A tracked firefighting robot's hull has two upright side plates. This part lies on them, carries the deck panels and takes the front feet of a clamped water cannon.

Datum: hull middle, x across, y rearward.
- Side plates: outer faces at x ±306; the panels' underside is 6 mm above their top edges.
- M6 panel screws: (±342, −275), (±342, 335), (±315, −424), (±315, 480); also x 0, ±205, ±402 at y −424 and 480.
- M4 panel screws: x ±85, ±180, ±365 at y −424 and 480; also (±350, −380), (±350, 30), (±350, 448).
- 8 mm foot spikes at (±335, −152): 1.5 kN sideways, 2 kN down.
- A hatch 584 wide, and rails from y −406 to 463, lift out through the middle.
- Vent troughs start at x ±395, from y −336 to 401.
- Wet outdoors; 50 a year.

All 36 panel screws and both spikes need true positions on one level, so I cut the frame in one piece from 6 mm S235, which fills the height given. The laser makes every hole in one setting; the screw holes are tapped M6 and M4, so no nuts are needed under the deck. The frame is welded to the side plates and powder coated with the tub.

The opening is 588 × 872, which leaves 2 mm beside the hatch and 1 to 2 mm at the rails' ends. The side strips end at x 362, clear of the vent troughs. Only the end strips run out to 414, to reach the screws at 402.

The spikes stand in 9 mm holes, 29 mm outside the side plates. There 2 kN bends the strip with 58 N m; spread over about 100 mm of length that is 97 MPa. If one spike takes all the side push, its hole bears 1,500 / (8 × 6) = 31 MPa.

CAD program (OpenSCAD, mm):

```openscad
// Top frame.

$fn = 96;

SIDES = [1, -1];  // the robot's left, then its right; the nose points to -y
SEAM_FRONT = -435;
SEAM_REAR = 491;
FRONT_ROW = -424;
REAR_ROW = 480;
END_TABS = [-402, -205, 0, 205, 402];
DECK_TABS = [for (s = SIDES, y = [-275, 335]) [s * 342, y]];
COVER_SCREW_X = 350;
COVER_SCREW_Y = [-380, 30, 448];
DECK_SCREWS = concat(DECK_TABS, [for (s = SIDES, y = [FRONT_ROW, REAR_ROW]) [s * 315, y]]);
EDGE_SCREWS = [for (s = SIDES, x = [85, 180], y = [FRONT_ROW, REAR_ROW]) [s * x, y]];
FRAME_T = 6;
FRAME_X = 362;
FRAME_EAR_X = 414;
WELL_X = 294;
WELL_FRONT = -408;
WELL_REAR = 464;
LEG_L = 288;
HINGES = [[59, -70], [92, 231]];
LEG_ANGLES = [-16.5, 52];
SPIKE_D = 8;
// for the front feet; the rear feet's spikes stand within the opening
SPIKE_HOLES = [for (s = SIDES) [
    s * (HINGES[0].x + LEG_L * cos(LEG_ANGLES[0])),
    HINGES[0].y + LEG_L * sin(LEG_ANGLES[0])
]];
END_SCREWS = [for (y = [FRONT_ROW, REAR_ROW], x = END_TABS) [x, y]];
COVER_SCREWS = concat(
    [for (s = SIDES, y = COVER_SCREW_Y) [s * COVER_SCREW_X, y]],
    [for (s = SIDES, y = [FRONT_ROW, REAR_ROW]) [s * 365, y]]
);

// An outline made of a half and its mirror image about x = 0.
function mirrored(half) =
    concat(half, [for (i = [len(half) - 1 : -1 : 0]) [-half[i].x, half[i].y]]);

// Rounds the outer corners of a 2D shape.
module round_outer(r) {
    offset(r = r) offset(delta = -r) children();
}

// Rounds the inner corners of a 2D shape.
module round_inner(r) {
    offset(r = -r) offset(delta = r) children();
}

module holes(d, at) {
    for (p = at) translate(p) circle(d = d);
}

module frame_outline() {
    round_outer(5) round_inner(10)
        polygon(mirrored([
            [FRAME_EAR_X, SEAM_FRONT - 4],
            [FRAME_EAR_X, WELL_FRONT],
            [FRAME_X, WELL_FRONT],
            [FRAME_X, WELL_REAR],
            [FRAME_EAR_X, WELL_REAR],
            [FRAME_EAR_X, SEAM_REAR + 4]
        ]));
}

module well() {
    round_outer(3)
        translate([-WELL_X, WELL_FRONT])
            square([2 * WELL_X, WELL_REAR - WELL_FRONT]);
}

linear_extrude(FRAME_T)
    difference() {
        frame_outline();
        well();
        holes(6, concat(DECK_SCREWS, END_SCREWS));
        holes(SPIKE_D + 1, SPIKE_HOLES);
        holes(4, concat(EDGE_SCREWS, COVER_SCREWS));
    }
```
